A fridge condenser is a block of aluminium fins crossed by six parallel tube runs. This part makes two neighbouring runs and the turn between them.

- The runs are 30 mm apart and pass through 8 mm holes in two end plates, 136 mm apart over their outsides, with 132 mm of fins between.
- The tube must grip the fins' collars tightly, for heat.
- At the open end, a 6 mm tube slides 8 mm into each run and is brazed there, clear of the end plate.
- Room beyond the end plates: 30 mm at the turn, 25 mm at the open end.
- It carries R600a at up to 10 bar, hot.
- Three per condenser, 9,000 a year.

Copper suits both joints: it brazes readily, and when soft it can be expanded from inside until it grips the fins and end plates. An 8 mm tube would have no play in the 8 mm holes and wouldn't slide through them. So the piece is bent from 7.8 x 0.9 mm tube, which has 0.1 mm all round, and its runs are expanded to 8 mm once they are in place. The expander holds the open ends, so that any shortening is taken up at the turn.

The wall is 0.9 mm, which leaves a bore of 6.2 mm once the runs are expanded. A 6 mm tube enters with 0.1 mm all round for the braze, so no separate socket is needed. Pressure hardly matters: 1 MPa x 6.2 / (2 x 0.9) is 3.4 MPa.

The 30 mm between runs fixes the turn as a half circle of 15 mm radius. Its outer side stretches by 3.9 / 15, or 26 %, which soft copper bears on a tube bender.

The turn reaches 24 mm past one end plate. The open ends stand 10 mm past the other, so the 8 mm joint lies outside it. The piece is 170 mm long overall.

The part in FreeCAD (millimetres):

```python
"""Hairpin as bent, before its runs are expanded to 8 mm. y is measured from the fridge's front: the end plates' outsides lie at 310 and 446.
z = 0 is the middle of the lower run."""

import FreeCAD as App
import Part
from FreeCAD import Vector

COIL_Y0, COIL_Y1, COIL_PITCH = 310, 446, 30
BIG_TUBE = 7.8  # slides through the 8 mm holes
COIL_END = COIL_Y1 + 10
WALL = 0.9

radius = COIL_PITCH / 2
bend_y = COIL_Y0 - 20

lower_end = Vector(0, COIL_END, 0)
lower_bend = Vector(0, bend_y + radius, 0)
upper_bend = Vector(0, bend_y + radius, COIL_PITCH)
upper_end = Vector(0, COIL_END, COIL_PITCH)

path = Part.Wire([
    Part.LineSegment(lower_end, lower_bend).toShape(),
    Part.Arc(lower_bend, Vector(0, bend_y, radius), upper_bend).toShape(),
    Part.LineSegment(upper_bend, upper_end).toShape(),
])


def sweep_circle(r):
    profile = Part.Wire([Part.makeCircle(r, lower_end, Vector(0, -1, 0))])
    return path.makePipeShell([profile], True, False)


result = sweep_circle(BIG_TUBE / 2).cut(sweep_circle(BIG_TUBE / 2 - WALL))
Part.show(result)
```
